Design the loose stop that lets a robot's turret turn 182° either way before it is halted. It slides in a groove of the pedestal, at radii 201 to 257 mm about the turning axis and 58.3 mm deep under a cover plate, whose slot is open from radius 211 to 247. The turret's dog is 36 mm wide, covers radii 170 to 256, and passes with its underside 69.3 mm above the groove's floor. Two polyurethane pads wait with their faces centred at radius 229, 33° either side of the middle and turned 8° inward. A crash at full speed puts 60 kN through the part, in grease and some dust; 300 are made a year.

The dog must push the stop from either side and land 2° past the half turn, so the stop has to run 11° ahead of it. That fixes a nose about 52 mm wide, with flanks cut to lie flat on the dog. It spans radii 213 to 245, which clears the slot, and rises 28 mm, so 16.7 mm of its height meets the dog.

The body is 58 mm high with 0.3 mm of play at each side. Its ends lie 20° from the middle and are cut to meet the pads square, after 13° of travel.

At 60 kN the nose bends at its root with 60,000 x 19.7 / (32 x 52² / 6) = 82 MPa, and its flank bears with about 140 MPa. Tempered 42CrMo4 takes both with a wide margin and resists battering. The curved body and angled flanks are milled from plate in one piece, so no joint carries the blow.

The part in CadQuery (millimetres):

```python
"""Drag stop. . Its ends meet the buffers square, and the flanks of its nose lie flat on the turret's dog."""

import math
import cadquery as cq


def polar(radius, angle):
    return radius * math.cos(math.radians(angle)), radius * math.sin(math.radians(angle))


TURRET_STOP_RADIUS, TURRET_DOG_WIDTH = 229, 36
DRAG_WIDTH, DRAG_HEIGHT, DRAG_PLAY = 56, 58, 0.3
DRAG_GROOVE = [TURRET_STOP_RADIUS + s * DRAG_WIDTH / 2 for s in (-1, 1)]
DRAG_ARC, DRAG_LEAD, DRAG_SKEW = 20, 11, 8  # degrees: half the stop's length, how far its middle runs ahead of the dog's, and how far a buffer is turned inward
DRAG_NOSE = (213, 245, 28)  # inner and outer radius, and height


def sector(inner, outer, angle, offset, corner):
    """Part of a ring, to either side of x, with round corners. Its flat ends run at that angle to x and pass z at that offset."""
    (x1, y1), (x2, y2) = [polar(r, angle - math.degrees(math.asin(offset / r))) for r in (inner, outer)]
    return (
        cq.Sketch()
        .segment((x1, -y1), (x2, -y2))
        .arc((x2, -y2), (outer, 0), (x2, y2))
        .segment((x2, y2), (x1, y1))
        .arc((x1, y1), (inner, 0), (x1, -y1))
        .assemble()
        .vertices()
        .fillet(corner)
        .reset()
    )


(inner, outer), (near, far, height) = DRAG_GROOVE, DRAG_NOSE
skew_offset = TURRET_STOP_RADIUS * math.sin(math.radians(DRAG_SKEW))
sole = sector(inner + DRAG_PLAY, outer - DRAG_PLAY, DRAG_ARC + DRAG_SKEW, skew_offset, 3)
nose = sector(near, far, DRAG_LEAD, TURRET_DOG_WIDTH / 2, 3)

stop = cq.Workplane("XY").placeSketch(sole).extrude(DRAG_HEIGHT)
stop = stop.union(cq.Workplane("XY", origin=(0, 0, DRAG_HEIGHT)).placeSketch(nose).extrude(height))

result = stop
```
